Fingers must be kept out of a rack and pinion. The pinion hangs under a 12 mm aluminium plate that travels along a beam, and the rack is fixed to the beam. We want a guard on each side of the pinion, along the line of travel.

Datums are the pinion's axis and the plate's underside. The pinion is 44 mm over its teeth, which lie from 2 to 22 mm below the plate. The rack's tooth tips run 18 mm in front of the axis, and the rack lies from 3 to 23 mm below the plate. The beam's top is 38 mm below, and its back edge is 8 mm in front of the axis. Seen from the front, a cable chain hangs under the plate to the right of the axis; its near side is 24 mm behind the axis and its bottom 35.5 mm below the plate. The plate ends 95 mm to each side of the axis.

It moves at up to 500 mm/s in either direction. The guard may be pushed by a hand but carries nothing else. It must do no harm if it ever brushes the teeth. 120 a year.

A finger needs more than a few millimetres to get in, so the guard is a solid block that leaves only 3 mm to the pinion, the rack and the beam. Its near face stands 25 mm from the axis, 3 mm off the pinion's teeth. Its front stands off the rack's tips by the same gap. At 35 mm high it ends 3 mm above the beam.

That makes a block of 26 x 35 x 35 mm. It runs from 15 mm in front of the axis to 20 mm behind, which covers the side of the pinion almost to its back.

The two blocks alone don't keep fingers out. The beam ends 8 mm in front of the axis, so between the blocks the pinion is open from below and from behind, and a finger can pass through the 16 mm under its teeth to the mesh. A cover of 1.5 mm steel sheet under both blocks shuts that way, and still clears the beam by 1.5 mm. It is asked of the sheet metal's designer: 102 mm wide, from 12 mm in front of the axis to 23 mm behind. Left of the axis, where no chain shuts the back, it runs on to 26.5 mm behind and turns up there to 3 mm below the plate. Each block has an M4 thread for it, 8 mm deep in the underside and 10 mm behind the axis, and the cover needs a 4.5 mm hole under each. The machine must not run without this cover.

Acetal is the right stuff here: if the guard is knocked against the teeth, it gets scraped and the gear does not. The block is milled from plate, with its upright edges rounded to 2 mm.

Two M4 threads go 15 mm into the top, 18 mm apart. Screws come down through the plate, and two of them keep the block from twisting into the pinion.

The part in CadQuery (millimetres):

```python
"""Nip guard. The origin is the middle of its underside: 35 mm below the plate, 38 mm to one side of the pinion's axis and 2.5 mm behind it. x runs along the travel, y to the back, z up."""

import cadquery as cq

UP = 1
DOWN = -1

PITCH = {3: 0.5, 4: 0.7, 5: 0.8, 6: 1, 8: 1.25, 10: 1.5, 12: 1.75, 16: 2}
NIP_GUARD = (26, 35, 35)
NIP_GUARD_SCREWS = [(0, -9), (0, 9)]
COVER_SCREW = (0, 7.5)  # holds the sheet cover under both guards, 10 behind the pinion's axis


def tapped(m, point, depth, way=UP):
    """Blind threads, drilled three pitches deeper."""
    core, end = (m - PITCH[m]) / 2, depth + 3 * PITCH[m]
    profile = [(0, 0), (m / 2, 0), (m / 2, depth), (core, depth), (core, end), (0, end + 0.6 * core)]
    return (
        cq.Workplane("XZ", origin=point)
        .polyline([(radius, way * length) for radius, length in profile])
        .close()
        .revolve(360, (0, 0, 0), (0, 1, 0))
    )


def make_nip_guard():
    wide, deep, high = NIP_GUARD
    part = cq.Workplane("XY").box(wide, deep, high, centered=(True, True, False)).edges("|Z").fillet(2)
    for x, y in NIP_GUARD_SCREWS:
        part = part.cut(tapped(4, (x, y, high), 15, DOWN))
    return part.cut(tapped(4, (*COVER_SCREW, 0), 8))


result = make_nip_guard()
```
